A terminal housing stands on the flat top of a motor's frame, and this gasket seals the joint to IP55. The datum is the axis of the power connector above it; x points to the shaft's end, y across.

- Housing foot: x -32.2 to 24.2, y ±24.2 mm. Inside, a ledge for two of its screws begins at x 8.5. Behind the ledge the foot is open, over a bore of 37.9 mm round the datum and a duct, y ±11, that ends at x -29.7. Four blind core holes of 6.5 mm open downward at (±17.8, ±17.8).
- Four M3 screws, at (-27.4, ±19.5) and (13.5, ±7), squeeze the joint.
- Lead window in the frame: x -25.5 to -14.5, y ±18. The lip of its rubber bushing reaches y ±19, flush with the frame, and must be held down. The leads pass within y ±11.
- An earth lug, 8 mm wide, is screwed to bare frame at (3.5, -8) and runs toward y 0.
- The frame ends at x -32.5.
- Oil mist, dust, up to 100 °C. 4,000 needed a year.

Oil and 100 °C point to nitrile rubber, and a flat shape to a steel-rule die. The sheet is 1 mm thick and is drawn down to 0.8 mm, a squeeze of 20 % that takes up the cast foot's unevenness.

The outside follows the foot, with 3 mm corners, and stays 0.3 mm inside the frame's end. One opening, x -24.2 to 8.5 and y ±15 mm, serves both leads and earth. The lug's eye reaches x 7.5, so it sits on bare metal with 1 mm to spare. At the window the gasket covers the last 4 mm of the bushing's lip at each end and holds it down.

The side lands are 9.2 mm wide, but beside the rear core holes the foot presses only their outer 3.15 mm. The rear land is 8 mm, of which the duct's end wall presses 2.5 mm. That is the narrowest seal, so foot and frame must be free of flash and nicks there. The front land is 15.7 mm, which takes the two inner screws. All four holes are 3.2 mm, close round the M3 screws, so that little sealing width is lost.

The part in CadQuery (millimetres):

```python
"""Pedestal gasket."""

import cadquery as cq

GASKET_T = 1
GASKET_HOLE_D = 3.2
PEDESTAL_W = 48.4
PEDESTAL_R = 3
LEDGE_FROM = 8.5
DUCT_END = -32.2
DUCT_W = 27
PEDESTAL_SCREWS = ((-27.4, 19.5), (-27.4, -19.5), (13.5, 7), (13.5, -7))


def block(x0, x1, y0, y1, radius, z=0):
    return (
        cq.Workplane("XY", origin=(x0, y0, z))
        .rect(x1 - x0, y1 - y0, centered=False)
        .extrude(GASKET_T)
        .edges("|Z")
        .fillet(radius)
    )


half = PEDESTAL_W / 2
gasket = block(DUCT_END, half, -half, half, PEDESTAL_R)
gasket = gasket.cut(block(-half, LEDGE_FROM, -DUCT_W / 2 - 1.5, DUCT_W / 2 + 1.5, 4))
screw_holes = (
    cq.Workplane("XY")
    .pushPoints(PEDESTAL_SCREWS)
    .circle(GASKET_HOLE_D / 2)
    .extrude(GASKET_T)
)

result = gasket.cut(screw_holes)
```
